Two vertical arms dip into the mould of an injection press, 600 arms a year in all. This is an arm's backbone.

Datum: x = 0 on the arm's middle, y = 0 on its front face, z up.

- Front: a 15 mm steel guide rail, 940 long and centred on z = 374, held by 16 M4 screws at 60 pitch.
- Lower end: stands on a foot plate at z = −108, whose lug is screwed to the arm's back with two M6 at x = 0, z = −96 and −78.
- Back: a chain bracket, two M4 at x = 0, z = 630 and 720.
- Room: x = ±24 between the slide's blocks; hoses run behind from y = 28; nothing above z = 1,000.
- Worst load: 154 N along y at z = −329, with the arm lowered and its lower rail block at z = 649.
- The arm is accelerated every cycle, so mass counts.

A constant section, 600 lengths a year and a demand for low mass point to an extrusion with its own die. The section is 40 x 25 mm in 6063-T6, hollow with 3 mm walls, and weighs about 1.3 kg at 956 mm long.

Threads decide where metal stays. The front wall is 6 mm thick over a 14 mm strip under the rail, and the back wall 9 mm over the same width. That gives M4 rail screws and M6 foot screws 1.5 diameters each, without inserts.

The worst load bends the arm with 154 N x 0.978 m = 151 N m at the lower block. The section alone would see about 49 MPa; the steel rail screwed to it takes part of that and roughly quadruples the stiffness.

Each side leaves 4 mm to the slide's blocks. Bars are sawn, then drilled and tapped in a jig. A shallow V-groove runs down each side.

The model, in FreeCAD:

```python
"""Arm profile."""

import FreeCAD as App
import Part
from FreeCAD import Vector

Y, Z = Vector(0, 1, 0), Vector(0, 0, 1)
FRONT = Vector(0, -1, 0)
SIDES = (-1, 1)
SHEET = 2
GUIDE_15_H, GUIDE_15_SINK = 15, 5.3
RAIL_PITCH = 60
ARM_W, ARM_D, ARM_WALL, ARM_RIB, ARM_ENDS = 40, 25, 3, (14, 6), (-108, 848)
ARM_REAR_RIB = 9  # the foot's screws have 1.5 diameters of thread in it
ARM_RAIL_Z = 374
ARM_RAIL_HOLES = 16
FOOT_LUG = (36, 8, 40)
# d, length, way, points
ARM_RAIL_SCREWS = (4, 16, Y, [(0, GUIDE_15_SINK - GUIDE_15_H, ARM_RAIL_Z + RAIL_PITCH * (k - (ARM_RAIL_HOLES - 1) / 2)) for k in range(ARM_RAIL_HOLES)])
FOOT_SCREWS = (6, 20, FRONT, [(0, ARM_D + FOOT_LUG[1], ARM_ENDS[0] + z) for z in (12, 30)])
CHAIN_HANGER_SCREWS = (4, 8, FRONT, [(0, ARM_D + SHEET, z) for z in (630, 720)])


def prism(corners, span):
    """Extrudes an outline along Z (drawn in x, y)."""
    points = [Vector(x, y, span[0]) for x, y in corners]
    face = Part.Face(Part.makePolygon(points + points[:1]))
    return face.extrude(Z * (span[1] - span[0]))


def tapped(screws, past):
    """Tapped holes: open and running on past the tips."""
    d, length, way, points = screws
    return [Part.makeCylinder(d / 2, length + past, Vector(*p), way) for p in points]


wall, (rib, thick) = ARM_W / 2 - ARM_WALL, ARM_RIB
room = [(rib / 2, thick), (rib / 2 + 2, ARM_WALL), (wall, ARM_WALL), (wall, ARM_D - ARM_WALL), (rib / 2 + 4, ARM_D - ARM_WALL), (rib / 2, ARM_D - ARM_REAR_RIB)]

profile = Part.makeBox(ARM_W, ARM_D, ARM_ENDS[1] - ARM_ENDS[0], Vector(-ARM_W / 2, 0, ARM_ENDS[0]))
profile = profile.makeFillet(2, [e for e in profile.Edges if e.BoundBox.ZLength > ARM_W])
profile = profile.cut(prism(room + [(-x, y) for x, y in room[::-1]], ARM_ENDS))
for s in SIDES:
    profile = profile.cut(prism([(s * (ARM_W / 2 - 0.8), ARM_D / 2), (s * ARM_W / 2, ARM_D / 2 - 1.5), (s * ARM_W / 2, ARM_D / 2 + 1.5)], ARM_ENDS))
for screws in (ARM_RAIL_SCREWS, FOOT_SCREWS, CHAIN_HANGER_SCREWS):
    profile = profile.cut(tapped(screws, past=4))

result = profile
Part.show(result)
```
